Two folding blades make up each propeller of our quadcopter. This part gives them their pivots and ties those together over the hub.

Datum: rotor axis at the carrier's top face, heights up.
- Blade eyes: 9 mm across, 4.3 mm high, bore 4.8, centred 8.7 mm to each side of the axis. The blades must swing freely by over 110 degrees each way.
- Carrier below: at the same centres, sockets of 4.54 mm diameter and 0.9 mm depth, each with a 2.2 mm hole for a 2 mm thread-forming screw from below.
- Two hub screws with 4 mm heads stand on the carrier, 5.2 mm from the axis, square to the line of the pivots. A screwdriver must reach them from above with this part in place.

At 7,300 rpm each blade pulls outward with about 100 N. Four to a craft makes 120,000 a year.

The blades pull in opposite directions, so a tie between their pivots cancels the forces. I mould strap and both posts as one piece of PA6-GF30, which is stiff and strong for its weight.

- The posts are 4.6 mm thick at the strap and taper slightly. Their tips stand 0.9 mm deep in the carrier's sockets with about 0.03 mm play, so the sockets take half the pull and the screws only clamp.
- The strap's underside lies 4.5 mm over the carrier, which leaves the blades 0.2 mm to turn.
- The strap is 1.7 mm thick and 8.4 mm wide at its ends. At the middle it narrows to 4.7 mm, so a driver passes to the hub screws. There 50 N / (4.7 x 1.7) gives about 6 MPa of direct stress.
- Each post has a blind 1.6 mm pilot hole for the screw, so the top stays closed.

The model, in OpenSCAD:

```openscad
// Hub strap. Ties the two posts that the blades swing on. Heights are counted from 19.8 mm below the carrier's top face.

$fn = 96;

DRAFT = 0.55;
M2_PILOT = 1.6;
CARRIER_Z = 18.4;
CARRIER_TOP = 19.8;
STRAP_Z = 24.3;
STRAP_TOP = 26;
PIVOT_R = 8.7;
PIVOT_D = 4.6;
EYE_D = 9;
SOCKET_DEPTH = 0.9;
EDGE_R = 0.5;
POST_CHAMFER = 0.2;

end = PIVOT_R + EYE_D / 2;
side = [[end, 4.2, 3.8], [5, 4.2, 3], [0, 2, 4], [-5, 4.2, 3], [-end, 4.2, 3.8]];
plan = concat(side, [for (p = side) [-p[0], -p[1], p[2]]]);

function xy(p) = [p[0], p[1]];
function unit(v) = v / norm(v);
function lean(height, draft = DRAFT) = abs(height) * tan(draft);

// A closed outline through counterclockwise corners (x, y, radius), moved in by inset.
function outline(points, inset = 0) = [
    for (k = [0 : len(points) - 1])
        let (
            n = len(points),
            p = xy(points[k]),
            a = unit(p - xy(points[(k + n - 1) % n])),
            b = unit(xy(points[(k + 1) % n]) - p),
            inward = [-a[1] - b[1], a[0] + b[0]] / (1 + a * b),
            convex = sign(cross(a, b)),
            radius = convex * points[k][2],
            centre = p + inward * radius,
            start = atan2(a[1], a[0]) - 90,
            sweep = convex * acos(a * b),
            steps = ceil($fn * abs(sweep) / 360)
        )
        for (i = [0 : steps])
            let (t = start + sweep * i / steps)
            centre + (radius - inset) * [cos(t), sin(t)]
];

// The outline from z0 to z1, with the edges round its top face rounded.
module rounded_prism(points, z0, z1, radius) {
    steps = $fn / 4;
    levels = concat(
        [[0, z0]],
        [for (i = [0 : steps])
            let (t = 90 * i / steps)
            [radius * (1 - cos(t)), z1 - radius + radius * sin(t)]]
    );
    rings = [for (l = levels) [for (q = outline(points, l[0])) [q[0], q[1], l[1]]]];
    n = len(rings[0]);
    last = len(rings) - 1;

    polyhedron(
        points = [for (ring = rings) for (q = ring) q],
        faces = concat(
            [[for (i = [0 : n - 1]) i]],
            [for (k = [0 : last - 1]) for (i = [0 : n - 1])
                [k * n + i, (k + 1) * n + i, (k + 1) * n + (i + 1) % n]],
            [for (k = [0 : last - 1]) for (i = [0 : n - 1])
                [k * n + i, (k + 1) * n + (i + 1) % n, k * n + (i + 1) % n]],
            [[for (i = [n - 1 : -1 : 0]) last * n + i]]
        ),
        convexity = 4
    );
}

// A round post, narrowing downwards by the draft, with a chamfered foot.
module post() {
    top = STRAP_Z + 0.1;
    foot = CARRIER_TOP - SOCKET_DEPTH;
    r = PIVOT_D / 2;
    rotate_extrude()
        polygon([
            [0, foot],
            [r - lean(top - foot) - POST_CHAMFER, foot],
            [r - lean(top - foot - POST_CHAMFER), foot + POST_CHAMFER],
            [r, top],
            [0, top]
        ]);
}

difference() {
    union() {
        rounded_prism(plan, STRAP_Z, STRAP_TOP, EDGE_R);
        for (x = [PIVOT_R, -PIVOT_R])
            translate([x, 0, 0]) post();
    }
    for (x = [PIVOT_R, -PIVOT_R])
        translate([x, 0, CARRIER_Z])
            cylinder(d = M2_PILOT, h = STRAP_TOP - 0.9 - CARRIER_Z);
}
```
